A motor stands crosswise on the robot's arm, and drops thrown back from the tool would hit its front. We want a screen there that also carries a terminal box.

Coordinates are from the arm's pad: its face is x = 0, forward is +x, y points outward and z up. The pad has M8 threads at y = 108, z = 72 and 112. The motor begins 140 mm behind it. Cover at least y = 130 to 240 and z = −90 to 90.

The box sits on the front, from y = 135 to 225 and z = 36 to 128. It weighs 0.4 kg, and its M5 threads at y = 150 and 210, z = 82, are reached from behind. What runs down between y = 205 and 270 must drip at least 100 mm ahead of the pad. The arm shakes hard. 400 a year.

Laser-cut sheet with one bend does the whole job, and needs no tool of its own at 400 a year. I take 5052-H32, which bends without cracking and doesn't rust where spray wears its surface.

The sheet is 5 mm thick, as it hangs from two M8 screws near one edge and carries the box on a shaking arm. The box's two screws pass through from behind.

The drips are led off by a flap, 78 mm wide and 125 mm long, below z = −105. It is bent forward by 58° over an inner radius of 8 mm, and its edge ends 112 mm ahead of the pad. A slot 4 mm wide runs 8 mm past the bend line, so that the sheet beside the flap stays flat.

Beside the flap a leg 68 mm wide runs down to z = −250. Between the box and the flap the sheet stays whole. Three 13 mm holes there, between y = 201.5 and 240.5 and z = −52 and −16.5, would break the cover: drops would fly through them to the motor, and nothing would use them. So the only holes are those of the four screws.

The part in build123d (millimetres):

```python
"""Hose shield. The part's x, y and z are the brief's y, z and x, with z = 0 on the pad's face. The screws are given in the arm's own coordinates, where that face is at x = SHIELD_X."""

import math
from typing import NamedTuple
from build123d import *

X, Y, Z = Vector(1, 0, 0), Vector(0, 1, 0), Vector(0, 0, 1)
ADD = Mode.ADD
CUT = Mode.SUBTRACT
UPRIGHT = (Align.CENTER, Align.CENTER, Align.MIN)
PITCH = {3: 0.5, 4: 0.7, 5: 0.8, 6: 1, 8: 1.25, 10: 1.5, 12: 1.75, 16: 2, 20: 2.5, 24: 3}  # metric coarse
FINE_PITCH = 1.5  # of hydraulic ports and cable glands
CLEARANCE = {3: 3.4, 4: 4.5, 5: 5.5, 6: 6.6, 8: 9, 10: 11, 12: 13.5, 16: 17.5}
COUNTERBORE = {6: 11, 8: 15, 10: 18, 12: 20, 16: 26}
LEAD_IN = 0.5  # chamfer on shaft ends, shoulders and bores
LEAD_SLOPE = math.tan(math.radians(30))


def stand(at=(0, 0, 0), out=Z, side=None):
    """The place at a point whose z points along out and whose x points to side."""
    out = Vector(out).normalized()
    side = Vector(side) if side is not None else Y if abs(out.X) > 0.9 else X
    return Location(Plane(at, side - out * side.dot(out), out))


def spot(place, point=(0, 0, 0)):
    return (place * Pos(point)).position


def way(place, direction=Z):
    return spot(place, direction) - place.position


def polar(radius, angle):
    return radius * math.cos(math.radians(angle)), radius * math.sin(math.radians(angle))


def spread(count, start=0):
    return [start + 360 * k / count for k in range(count)]


def ring(place, radius, angles, z=0):
    return [spot(place, (*polar(radius, a), z)) for a in angles]


def square(u0, u1, v0, v1, radius=0):
    return [(u0, v0, radius), (u1, v0, radius), (u1, v1, radius), (u0, v1, radius)]


class Holes(NamedTuple):
    """Drilled holes that start at points and run against out. kind: plain (through), blind, tapped (blind), tapped through, reamed (through) or dowel (reamed, blind)."""
    points: list
    out: Vector
    d: float
    depth: float
    kind: str = "plain"
    fine: bool = False

    @property
    def pitch(self):
        return FINE_PITCH if self.fine else PITCH.get(self.d, 0)

    def within(self, place):
        back = place.inverse()
        return self._replace(points=[spot(back, p) for p in self.points], out=way(back, self.out))


class Seat(NamedTuple):
    """Milled round faces and bores: floors at points, cleared to a height along out. mouth: the height at which a bore opens, with a lead-in of 30 degrees that is lead wide."""
    points: list
    out: Vector
    d: float
    height: float
    mouth: float = 0
    lead: float = LEAD_IN

    within = Holes.within


class Pocket(NamedTuple):
    """A milled outline (u, v, corner radius) whose floor is the place's xy plane."""
    place: Location
    corners: list
    height: float

    def within(self, place):
        return self._replace(place=place.inverse() * self.place)


class Screws(NamedTuple):
    """A set of screws: heads bear at points and look along out; the thread starts after grip."""
    d: int
    length: int
    grip: float
    points: list
    out: Vector
    kind: str = "Cap screw"

    within = Holes.within

    def below(self, depth):
        return [Vector(p) - self.out * depth for p in self.points]

    def clear(self, start=0, depth=None):
        return Holes(self.below(start), self.out, CLEARANCE[self.d], depth or self.grip - start)

    def tapped(self, through=0):
        depth = through or self.length - self.grip + 2 * PITCH[self.d]
        return Holes(self.below(self.grip), self.out, self.d, depth, "tapped through" if through else "tapped")

    def sunk(self, height):
        return Seat(self.points, self.out, COUNTERBORE[self.d], height)


SHIELD_X, SHIELD_T, SHIELD_FLAP = 238, 5, (200, 278, -105, 125, 58)  # flap: from, to, root, length, angle
SHIELD = [(128, -250, 34), (196, -250, 34), (196, SHIELD_FLAP[2] + 8), (SHIELD_FLAP[0], SHIELD_FLAP[2] + 8), (SHIELD_FLAP[0], SHIELD_FLAP[2]), (SHIELD_FLAP[1], SHIELD_FLAP[2]),
          (SHIELD_FLAP[1], 30, 120), (225, 140, 30), (95, 140, 8), (95, 60, 10), (128, 10, 30)]
SHIELD_SCREWS = Screws(8, 20, SHIELD_T, [(SHIELD_X + SHIELD_T, y, z) for y, z in ((108, 72), (108, 112))], X)
JUNCTION_SCREWS = Screws(5, 12, SHIELD_T, [(SHIELD_X, y, 82) for y in (150, 210)], -X)


def segments(corners):
    """Lines (start, end) and arcs (start, middle, end) round a polygon whose corners may carry a radius."""
    points, out = [Vector(c[0], c[1]) for c in corners], []
    for k, (p, corner) in enumerate(zip(points, corners)):
        a, b = (points[k - 1] - p).normalized(), (points[(k + 1) % len(points)] - p).normalized()
        radius, half = corner[2] if len(corner) > 2 else 0, math.radians(a.get_angle(b)) / 2
        out.append((p + a * (radius / math.tan(half)), p + (a + b).normalized() * (radius / math.sin(half) - radius), p + b * (radius / math.tan(half))) if radius else (p,))
    return [s for k, arc in enumerate(out) for s in (arc, (arc[-1], out[(k + 1) % len(out)][0])) if (s[0] - s[-1]).length > 1e-6]


def outline(corners):
    return Face(Wire([Edge.make_line(*s) if len(s) == 2 else Edge.make_three_point_arc(*s) for s in segments(corners)]))


def slab(corners, start, end, place=Location(), mode=ADD):
    """Extrudes an outline in a place's xy plane from one z to another."""
    extrude(place * Pos(0, 0, start) * outline(corners), end - start, dir=way(place), mode=mode)


def turned(half_section, place=Location(), mode=ADD):
    revolve(place * Rot(90, 0, 0) * outline(half_section), Axis(place.position, way(place)), mode=mode)


def rod(d, start, end, *places, mode=ADD):
    with Locations(*(place * Pos(0, 0, start) for place in places or [Location()])):
        Cylinder(d / 2, end - start, align=UPRIGHT, mode=mode)


def sector(radii, angles, start, end, place):
    revolve(place * Rot(0, 0, angles[0]) * Rot(90, 0, 0) * outline(square(*radii, start, end)), Axis(place.position, way(place)), angles[1] - angles[0])


def at_points(points, out=Z):
    return [stand(p, out) for p in points]


def machine(*features):
    """Cuts milled seats and pockets and drilled holes; a tap's drill goes three pitches deeper than its thread."""
    for f in features:
        if isinstance(f, Pocket):
            slab(f.corners, 0, f.height, f.place, CUT)
        elif isinstance(f, Seat):
            rod(f.d, 0, f.height, *at_points(f.points, f.out), mode=CUT)
            for place in at_points(f.points, f.out) if f.mouth else ():
                turned([(f.d / 2 - 0.1, f.mouth - (f.lead + 0.1) / LEAD_SLOPE), (f.d / 2 + f.lead + 0.1, f.mouth + 0.1 / LEAD_SLOPE), (f.d / 2 - 0.1, f.mouth + 0.1 / LEAD_SLOPE)], place, CUT)
        else:
            rod(f.d, -f.depth, 1 if f.kind != "tapped" else 0.01, *at_points(f.points, f.out), mode=CUT)
            if f.kind == "tapped":
                rod(f.d - f.pitch, -f.depth - 3 * f.pitch, 0, *at_points(f.points, f.out), mode=CUT)


SHIELD_PLACE, SHIELD_BEND = stand((SHIELD_X, 0, 0), X, Y), 8
SHIELD_HOLES = [s.clear().within(SHIELD_PLACE) for s in (SHIELD_SCREWS, JUNCTION_SCREWS)]

start, end, root, length, angle = SHIELD_FLAP
hinge = stand((end, root, SHIELD_T + SHIELD_BEND), -X, -Z)
with BuildPart() as shield:
    slab(SHIELD, 0, SHIELD_T)
    sector((SHIELD_BEND, SHIELD_BEND + SHIELD_T), (0, angle), 0, end - start, hinge)
    slab(square(SHIELD_BEND, SHIELD_BEND + SHIELD_T, 0, length), 0, end - start, hinge * Rot(0, 0, angle))
    machine(*SHIELD_HOLES)

result = shield.part
```
